Between two side rails, one fixed to each half of an extension table, this floating rail links the halves and carries up to 188 N·m when the table is open. The side rails' faces are 26 mm apart and 60 mm deep, and reach 330 mm past the seam when shut; each has a dovetail groove 6 mm deep, 30 mm wide at the bottom with 76° flanks, along a 32 m arc that peaks at the seam, 29 mm below the top. From each face a blunt 6.3 mm screw projects 3 mm, 162 mm past the seam and 29.4 mm below the top, and must be stopped after 330 mm of opening, with 6 mm of spare closing travel. The halves tilt along the arc and must not touch this rail; it is used in dry rooms, and two go into each of 300 tables a year.

Length comes first: at 660 mm the rail is fully engaged when shut and keeps 330 mm in each side rail when open. With the leaf in, 406 mm is engaged, and 188 N·m becomes about 188 / 0.27 = 700 N at each end of the dovetail.

The body is maple, 25 mm thick, which leaves 0.5 mm each side. It is 57 mm deep and lies 3 mm below the top, because a tilting half sinks up to 330² / 64,000 = 1.7 mm. The body alone has 13,500 mm³, so the stress is 14 MPa.

A tongue is routed on each face along the arc, 29.25 mm wide for 0.5 mm of play up and down, and then waxed.

In each tongue a closed groove, 336 + 6.3 = 342.3 mm long, stops the screw. It sits near mid-depth, where bending stresses the wood least. Both faces and both ends are alike, so the rail cannot be fitted the wrong way round.

CAD program (CadQuery, mm):

```python
"""Centre rail. The same on both faces and from both ends, so that it serves either slide.

Drawn upside down: x runs along the table from the seam, z from the underside of the top toward the feet.
"""

import cadquery as cq
from math import degrees, radians, sqrt, tan

STOP_SCREW = (6.3, 25, 5)
EASE = 2
RAIL_H = 60
RAIL_L = 840
CENTRE_T = 25
CENTRE_L = 660
PLAY = 0.5
DOVETAIL_W, DOVETAIL_DEPTH, DOVETAIL_ANGLE = 30, 6, 76  # wide enough for strong lips beside the stop groove
DOVETAIL_Z = 29  # its middle at the seam, where the crown is highest
CROWN_R = 32000  # grooves and tongues follow one arc, which lifts the leaf by 6 against the 5 that the open table sags
RELIEF = 3  # the centre rail and the side rails' tapered free ends stay clear of the tilting top
STROKE, RESERVE = 330, 6  # of each joint: opening, and closing travel left with the top shut
STOP_GROOVE_W = 9
STOP_GROOVE_DEPTH = 9.5
STOP_X, STOP_GROOVE_L = (STROKE - RESERVE) / 2, STROKE + RESERVE + STOP_SCREW[0]
CROWN = ((0, 0, DOVETAIL_Z + CROWN_R), (0, -1, DOVETAIL_Z + CROWN_R))  # two points on the axis
RAIL_Y = CENTRE_T / 2 + PLAY  # from the slide's middle to a side rail's grooved face
TONGUE_Y, TONGUE_W = RAIL_Y + DOVETAIL_DEPTH - PLAY, DOVETAIL_W - 1.5 * PLAY


def crown_drop(x):
    """How far the crown has fallen at x from its highest point."""
    return CROWN_R - sqrt(CROWN_R ** 2 - x ** 2)


def dovetail(y0, y1, width):
    """A dovetail along the crown, longer than any rail: from its neck at y0 to its full width at y1."""
    neck, angle = width - 2 * abs(y1 - y0) / tan(radians(DOVETAIL_ANGLE)), degrees(RAIL_L / CROWN_R)
    return (
        cq.Workplane("YZ")
        .polyline([(y, DOVETAIL_Z + w / 2) for y, w in ((y0, -neck), (y1, -width), (y1, width), (y0, neck))])
        .close()
        .revolve(2 * angle, CROWN[0][1:], CROWN[1][1:])
        .rotate(CROWN[0], CROWN[1], -angle)
    )


part = (
    cq.Workplane("XY", origin=(0, 0, RELIEF))
    .box(CENTRE_L, CENTRE_T, RAIL_H - RELIEF, centered=(True, True, False))
    .edges("|X")
    .fillet(EASE)
)
for side in (1, -1):
    stop_groove = (
        cq.Workplane("XZ", origin=(0, side * TONGUE_Y, DOVETAIL_Z + crown_drop(STOP_X)))
        .slot2D(STOP_GROOVE_L, STOP_GROOVE_W)
        .extrude(side * STOP_GROOVE_DEPTH)
    )
    part = part.union(dovetail(side * CENTRE_T / 2, side * TONGUE_Y, TONGUE_W)).cut(stop_groove)

result = part.intersect(cq.Workplane("XY").box(CENTRE_L, 4 * TONGUE_Y, 4 * RAIL_H), clean=True)
```
